Each corner of a floating weigh frame rests on a loose pin, which must pass weight straight down into a load cell and bring the frame back to centre after it has swayed by up to 1 mm. The pin stands between the flat floors of two facing sockets, 42 mm apart and both 16 mm in diameter, the cell's being 15.8 mm deep and the cup's above it 16 mm, and an 11 × 3 mm O-ring has to seal each mouth against dust and splashes. It carries 1.11 kN at the cell's rating and 2.32 kN (237 kg) when someone steps on the belt at its heaviest corner; 800 pins are needed a year.

A pin rights itself if its end crowns have a radius of more than half its length. With R 100 on 42 mm, the side force is (200 − 42) / 42² = 9% of the weight per millimetre of sway.

Such crowns touch at a small spot. The contact stress is near 650 MPa at the cell's rating and some 830 MPa under a step, while mild steel would begin to yield at about 1.6 × 235 = 380 MPa. So the pin is turned from stainless 420, hardened to 52 HRC and passivated.

Collars of 15.6 mm, 4 mm long, centre the ends in the sockets. Between them the pin is waisted to 14.6 mm: at 1 mm of sway it leans by 1/42, or nearly 0.4 mm at a socket's mouth, where the full diameter has only 0.2 mm of room.

Two grooves, 11 mm in diameter and 4 mm wide, hold the O-rings just inside the mouths. Their roots have 1 mm fillets, as sharp corners could crack in hardening.

The model, in build123d:

```python
"""Load pin."""

import math
from functools import cache
from build123d import *

CHANNEL_H = 102
BASE_Z = 290
BASE_TOP = BASE_Z + CHANNEL_H
UPRIGHT_H = 100
SEAT_Z = BASE_TOP + UPRIGHT_H
FRAME_Z = 591
SEAT_T = 12
SPACER_T = 15
CELL_W = 31.8
LOAD_HOLE = 16
LOAD_HOLE_DEEP = 15.8
PIN_D = LOAD_HOLE - 0.4
PIN_CROWN, PIN_COLLAR, PIN_WAIST = 100, 4, 14.6  # crowns of more than half its length make the rocker pin stand up by itself
RING_BORE = 11
RING_GROOVE = 4
RING_FROM_END = 12.5
CELL_Z = SEAT_Z + SEAT_T + SPACER_T
CUP_FLOOR = 14
ROOT_FILLET = 1
PIN_H = FRAME_Z - CUP_FLOOR - CELL_Z - CELL_W + LOAD_HOLE_DEEP
PIN_RINGS = [s * (PIN_H / 2 - RING_FROM_END) for s in (-1, 1)]
CUT = Mode.SUBTRACT


@cache
def make_load_pin():  # rocks on its two crowns between cell and cup, so that the cell takes little side load
    r, end = PIN_D / 2, PIN_H / 2
    rim = end - PIN_CROWN + math.sqrt(PIN_CROWN ** 2 - (r - 1) ** 2)
    with BuildPart() as pin:
        with BuildSketch(Plane.XZ):
            with BuildLine():
                RadiusArc((0, -end), (r - 1, -rim), -PIN_CROWN)
                Polyline((r - 1, -rim), (r, 1 - rim), (r, rim - 1), (r - 1, rim))
                RadiusArc((r - 1, rim), (0, end), -PIN_CROWN)
                Line((0, end), (0, -end))
            make_face()
            with Locations((PIN_WAIST / 2 + r, 0)):
                RectangleRounded(PIN_D, PIN_H - 2 * PIN_COLLAR, ROOT_FILLET, mode=CUT)  # the waist clears the mouths of both sockets
            with Locations(*[(RING_BORE / 2 + r, z) for z in PIN_RINGS]):
                RectangleRounded(PIN_D, RING_GROOVE, ROOT_FILLET, mode=CUT)
        revolve(axis=Axis.Z)
    return pin.part


result = make_load_pin()
```
